This plate drives the disc brush of a floor scrubber, and lets the operator change the brush without tools.

Requirements:
- It is fixed to a stainless boss on the motor shaft, whose spigot is 32 mm in diameter and 5 mm long. The boss above it is 40 mm across.
- The brush has three studs, equally spaced on a 70 mm radius. Each has a 10 mm neck, 5.3 mm long, under an 18 mm head. The brush's flat centre, 198 mm across, bears on the plate's underside.
- The hub turns anticlockwise seen from above, with 22 N m, peak 55 N m.
- Raised, the 3.2 kg brush hangs from it.
- Running must not loosen the brush.
- It stands in water and detergent; 1,500 a year are needed.

Three keyholes answer the change without tools. The heads pass 20 mm holes, and a turn of 16° brings the necks to the end of 10.2 mm slots. The entry holes lie on the anticlockwise side, so the running torque pushes each neck into its closed end.

Plain slots wouldn't keep the necks there when the motor is switched off with the brush raised. At 180 rpm the 510 mm brush has about 2 N m s of momentum, and the friction under its hanging heads is only 0.4 N m: if the hub stops in less than about 4.5 s, the necks would run back toward the entry holes and the brush could drop. So a seat 19 mm across and 1.5 mm deep is milled into the plate's top face round the closed end of each slot. The hanging heads sink into the seats and are stopped by the full plate between seat and entry hole, at least 2 mm of it on each side of the slot, and the operator lifts the brush by 1.5 mm to turn it off.

A 5 mm plate under a 5.3 mm neck leaves 0.3 mm of play: enough to turn the brush by hand. In the seats the play is 1.8 mm, but the brush moves through it only when it is raised or lowered: on the floor it bears on the plate's underside, and raised it hangs in the seats. Each head laps its slot by about 4 mm on both sides.

At peak torque a stud takes 55 / 0.07 / 3 = 260 N, which is 7.5 MPa on the 3.5 mm of slot edge that the seat leaves. The disc is 190 mm across, so 15 mm of metal remains outside the entry holes and the brush's centre is well supported.

Flat 304 is laser-cut in one pass before its seats are milled, needs no coating that studs would scrape off, and welds to the stainless boss.

The part in build123d (millimetres):

```python
"""Hub plate. Three keyholes take the brush's studs, and tighten the way that it runs; seats at their closed ends hold the hanging heads."""

import math
from build123d import *

CUT = Mode.SUBTRACT
X, Y, Z = Vector(1, 0, 0), Vector(0, 1, 0), Vector(0, 0, 1)


def cos(degrees):
    return math.cos(math.radians(degrees))


def sin(degrees):
    return math.sin(math.radians(degrees))


STUD_R = 70
STUD_TURN = 16
HUB_D = 190
HUB_T = 5
HUB_SPIGOT = 32
SEAT_D = 19  # for the studs' 18 heads
SEAT_DEPTH = 1.5


def track(points, inset=0, closed=True):
    """Edges through corners (a, b, radius), moved to their left by inset."""
    spots, count, corners = [Vector(p[0], p[1]) for p in points], len(points), []
    for k, here in enumerate(spots):
        before = (here - spots[k - 1]).normalized() if closed or k else (spots[1] - here).normalized()
        after = (spots[(k + 1) % count] - here).normalized() if closed or k < count - 1 else before
        turn = math.atan2(before.cross(after).Z, before.dot(after))
        left = (Z.cross(before) + Z.cross(after)).normalized()
        here += left * inset / math.cos(turn / 2)
        radius = points[k][2] if len(points[k]) > 2 else 0
        radius = max(radius - math.copysign(1, turn) * inset, 0) if radius else 0
        reach, bulge = radius * abs(math.tan(turn / 2)), math.copysign(radius / math.cos(turn / 2) - radius, turn)
        corners.append((here - before * reach, here + left * bulge, here + after * reach))
    edges = []
    for k, (start, middle, end) in enumerate(corners):
        if (end - start).length > 1e-6:
            edges.append(Edge.make_three_point_arc(start, middle, end))
        if (closed or k < count - 1) and (corners[(k + 1) % count][0] - end).length > 1e-6:
            edges.append(Edge.make_line(end, corners[(k + 1) % count][0]))
    return Wire(edges)


def outline(points, inset=0):
    return Face(track(points, inset))


def prism(sketch, along, start, end, mode=Mode.ADD):
    """Extrudes a sketch drawn in (y, z), (x, z) or (x, y) along X, Y or Z."""
    plane = Plane.YZ if along == X else Plane.XZ if along == Y else Plane.XY
    face = outline(sketch) if isinstance(sketch, list) else sketch
    return extrude((plane * face).translate(along * start), amount=end - start, dir=along, mode=mode)


def rod(at, along, d, length, mode=Mode.ADD):
    return add(Solid.make_cylinder(d / 2, length, Plane(at, z_dir=along)), mode=mode)


def bore(at, along, d, depth):
    return rod(at, along, d, depth, CUT)


def arc_slot(centre, radius, start, end, width):
    spot = lambda r, a: Vector(centre[0] + r * cos(a), centre[1] + r * sin(a))
    tip = lambda a, way: spot(radius, a) + Vector(-sin(a), cos(a)) * way * width / 2
    inner, outer, middle = radius - width / 2, radius + width / 2, (start + end) / 2
    arcs = [(spot(outer, start), spot(outer, middle), spot(outer, end)), (spot(outer, end), tip(end, 1), spot(inner, end)),
            (spot(inner, end), spot(inner, middle), spot(inner, start)), (spot(inner, start), tip(start, -1), spot(outer, start))]
    return Face(Wire([Edge.make_three_point_arc(*arc) for arc in arcs]))


def holes(spots, along, d, depth):
    """Equal holes, each from its spot along one direction."""
    return add([Solid.make_cylinder(d / 2, depth, Plane(spot, z_dir=along)) for spot in spots], mode=CUT)


def spots_round(radius, count, start=0):
    return [(radius * cos(start + k * 360 / count), radius * sin(start + k * 360 / count)) for k in range(count)]


with BuildPart() as part:
    rod((0, 0, 0), Z, HUB_D, HUB_T)
    bore((0, 0, 0), Z, HUB_SPIGOT + 0.3, HUB_T)
    for turn in range(0, 360, 120):
        prism(arc_slot((0, 0), STUD_R, turn, turn + STUD_TURN, 10.2), Z, 0, HUB_T, CUT)
    holes([(x, y, 0) for x, y in spots_round(STUD_R, 3, STUD_TURN)], Z, 20, HUB_T)
    holes([(x, y, HUB_T) for x, y in spots_round(STUD_R, 3)], -Z, SEAT_D, SEAT_DEPTH)  # the raised brush can't run back out of these

result = part.part
```
